Design the housing for a belt-drive spindle in a robot arm. Datum: spindle axis and the arm's floor; the driven pulley lies toward −x.

Two 12 x 24 x 6 bearings sit at heights −6 to 0 and 19 to 25, with a 1 mm wave spring under the lower one. Between them a pinion with 22 mm flanges drives a 15 mm belt at heights 2 to 17, pulling about 300 N toward −x. The belt must be changeable with the bearings left on the spindle.

The housing slides ±1 mm along x on a flat, x −7 to 44 and 66 wide. The 6 mm floor has a 28.2 mm wide slot on the axis, and slots for M5 at (7.5, ±24) and an M6 tension screw at (33, 0), all worked from below. A clamp plate under the floor has a pocket down to −9.

A pulley turns overhead: 44 mm inside from 19.5 up, web at 28.5, with 10 mm windows at (0, ±15). Yearly need: 1,200.

Both bearings must line up, so they share one 24.01 mm bore, cut from the top in one set-up. Two separate housings would each add their own error. It is milled from a 6061 block.

The belt decides the rest. Toward the driven pulley the body is cut away between the bearings, leaving a window. Behind it the bore widens to a 36 mm bay, 16.5 high. The belt goes in through the window and is pushed back into the bay. The spindle then passes down through its loop with both bearings on.

Round the bay a half shell 3 mm thick joins the foot to the upper bearing's ring. That ring is 42 across, and the pulley turns round it with 1 mm to spare. Two M3 threads under the pulley's windows take screws that retain the upper bearing.

The 9 mm foot has the M5 and M6 threads. A 28 mm boss goes down through the floor's slot to hold the lower bearing, and is closed below.

CAD program (build123d, mm):

```python
"""Bearing cartridge. The origin lies on the spindle's axis at the height of the robot's table, so that the arm's floor is at z = 227.
Both bearings sit in its one bore. The 15 mm belt goes in through its window and is pushed back into the bay, 6 clear of the bore all round;
the spindle then passes through the belt's loop with its bearings on, and comes out the same way for a change of belt."""

import math
from types import SimpleNamespace as Sizes
from build123d import *

def both_sides(*points):
    return [(x, side * y) for x, y in points for side in (1, -1)]


LEAD_IN = 0.5
FLOOR_Z = 227
U2_BELT = Sizes(length=258, width=15, z=229, small=20, large=72)  # bears 300 N, on seven teeth of the pinion
BEARING = Sizes(bore=12, outer=24, width=6, inner=15.8, shoulder=15.5)  # 6901
BEARING_SEAT = BEARING.outer + 0.01
JOURNAL = BEARING.bore + 0.01
PINION_FLANGE = Sizes(d=22, t=1, boss=0.5, bore=JOURNAL + 0.04)
PINION_Z = (U2_BELT.z - 0.5, U2_BELT.z + U2_BELT.width + 0.5)
BEARING_Z = (PINION_Z[0] - PINION_FLANGE.t - PINION_FLANGE.boss - BEARING.width, PINION_Z[1] + PINION_FLANGE.t + PINION_FLANGE.boss)
WAVE_SPRING = Sizes(outer=23.6, bore=19, t=0.3, fitted=1, waves=3)
CARTRIDGE = Sizes(boss=28, low=218.5, tower=42, window=1.5, bay=36, bay_z=229.5, back=40, half=29, foot=236, top=BEARING_Z[1] + BEARING.width)
CARTRIDGE_SCREWS = both_sides((7.5, 24))
RETAINER_SCREWS = both_sides((0, 15))
TENSION = Sizes(at=(33, 0), screw=6, travel=1)  # travel: to each side


def lathe_shape(profile):
    return Solid.revolve(Face(Wire.make_polygon([(r, 0, z) for r, z in profile])), 360, Axis.Z)


def turned(profile, points=((0, 0),), mode=Mode.ADD, on=Plane.XY):
    """A profile of (radius, height) revolved about each point."""
    with Locations(*[on.location * Pos(x, y) for x, y in points]):
        add(lathe_shape(profile), mode=mode)


def boss(points, d, z0, z1, on=Plane.XY):
    turned([(0, z0), (d / 2, z0), (d / 2, z1), (0, z1)], points, on=on)


def holes(points, d, z0, z1, on=Plane.XY):
    turned([(0, z0), (d / 2, z0), (d / 2, z1), (0, z1)], points, Mode.SUBTRACT, on)


def seat(point, d, mouth, floor, lead=LEAD_IN):
    """A bore with a lead-in chamfer at its mouth."""
    way = math.copysign(lead, floor - mouth)
    turned([(0, mouth), (d / 2 + lead, mouth), (d / 2, mouth + way), (d / 2, floor), (0, floor)], [point], Mode.SUBTRACT)


def block(x, y, z, mode=Mode.ADD):
    add(Solid.make_box(x[1] - x[0], y[1] - y[0], z[1] - z[0], Plane((x[0], y[0], z[0]))), mode=mode)


def pad_plan(x, half, corner, z=0.0, shift=0.0):
    """A rounded rectangle from x[0] to x[1], moved along x by shift."""
    with BuildSketch(level(z), mode=Mode.PRIVATE) as plan:
        with Locations((sum(x) / 2 + shift, 0)):
            RectangleRounded(x[1] - x[0], 2 * half, corner)
    return plan.sketch


def level(z):
    return Plane.XY.offset(z)


ORIGIN = [(0, 0)]
CARTRIDGE_FLOOR_Z = BEARING_Z[0] - WAVE_SPRING.fitted


def cartridge_foot(z=0.0):
    return pad_plan((-CARTRIDGE.tower / 2, CARTRIDGE.back), CARTRIDGE.half, 5, z)


with BuildPart() as cartridge:
    extrude(cartridge_foot(FLOOR_Z), amount=CARTRIDGE.foot - FLOOR_Z)
    boss(ORIGIN, CARTRIDGE.tower, CARTRIDGE.foot, CARTRIDGE.top)
    block((-CARTRIDGE.tower, CARTRIDGE.window), (-CARTRIDGE.tower, CARTRIDGE.tower), (FLOOR_Z, BEARING_Z[1]), Mode.SUBTRACT)
    boss(ORIGIN, CARTRIDGE.boss, CARTRIDGE.low, FLOOR_Z)
    seat((0, 0), BEARING_SEAT, CARTRIDGE.top, CARTRIDGE_FLOOR_Z)
    holes(ORIGIN, CARTRIDGE.bay, CARTRIDGE.bay_z, BEARING_Z[1])
    holes(CARTRIDGE_SCREWS, 5, FLOOR_Z, CARTRIDGE.foot)
    holes(RETAINER_SCREWS, 3, BEARING_Z[1], CARTRIDGE.top)
    holes([TENSION.at], TENSION.screw, FLOOR_Z, CARTRIDGE.foot)

result = cartridge.part
```
